- Keeps dust and splashes out of a robot's connector box, between its upright rear frame and the removable connector panel.
- Frame: 188 × 420 mm outside, with a flat rim 24 mm wide all round.
- Panel: 2 mm sheet of the same outline, held by eight M6 screws. From the frame's centre they lie at ±83 mm on the short side, and at ±66 and ±199 mm on the long side.
- A steel ring, 12 mm across and 2 mm high, sits round each screw and sets the closed gap.
- The panel comes off at service and goes back on with the same seal.
- Air up to 45 °C, with grinding dust.
- 200 are needed a year.

The closed gap is 2 mm, and thin sheet can't press hard between screws that stand up to 166 mm apart. That calls for a soft seal: closed-cell foam, 3 mm thick, squeezed by a third. Solid rubber of that thickness would bow the panel instead of closing.

The outline copies the frame, 188 × 420 mm with a 140 × 372 mm opening, so the whole rim seals. Eight 12 mm holes fit round the steel rings. They leave 7 mm of foam unbroken on the inner side, which keeps dust that enters at a screw out of the box.

Because the frame stands upright, a loose gasket would drop whenever the panel came off. The foam is therefore self-adhesive and stays on the frame.

It is laser-cut from sheet in one piece. That needs no cutting die at 200 a year and leaves no corner joints to leak.

The part in build123d (millimetres):

```python
"""Panel gasket."""

from build123d import *

def corners(x, y):
    return ((x, y), (-x, y), (-x, -y), (x, -y))


FRAME_Y = 210
COVER_T = 3
BOX_LENGTH = 155
BOX_FLOOR = 20
BOX_TOP = 208
BOX_RIM, BOX_INSET = 24, 11  # width of the frames that take lid and panel, and their screws' distance from the edge
GASKET_T, GASKET_STOP = 3, (6.4, 12, 2)  # spacers in the gaskets' holes stop the squeeze at a third
BOX_END, BOX_ROOF = (BOX_TOP - BOX_FLOOR, 2 * FRAME_Y), (BOX_LENGTH + 2 * COVER_T, 2 * FRAME_Y)
LID_SCREWS, PANEL_SCREWS = ((*corners(w / 2 - BOX_INSET, h / 2 - BOX_INSET), *corners(w / 2 - BOX_INSET, (h / 2 - BOX_INSET) // 3)) for w, h in (BOX_ROOF, BOX_END))


def pierce(d, points):
    with Locations(*points):
        Circle(d / 2, mode=Mode.SUBTRACT)


size = BOX_END
d = GASKET_STOP[1]
holes = PANEL_SCREWS
thickness = GASKET_T

with BuildPart() as part:
    with BuildSketch():
        RectangleRounded(*size, 2)
        RectangleRounded(*(side - 2 * BOX_RIM for side in size), 3, mode=Mode.SUBTRACT)
        pierce(d, holes)
    extrude(amount=thickness)

result = part.part
```
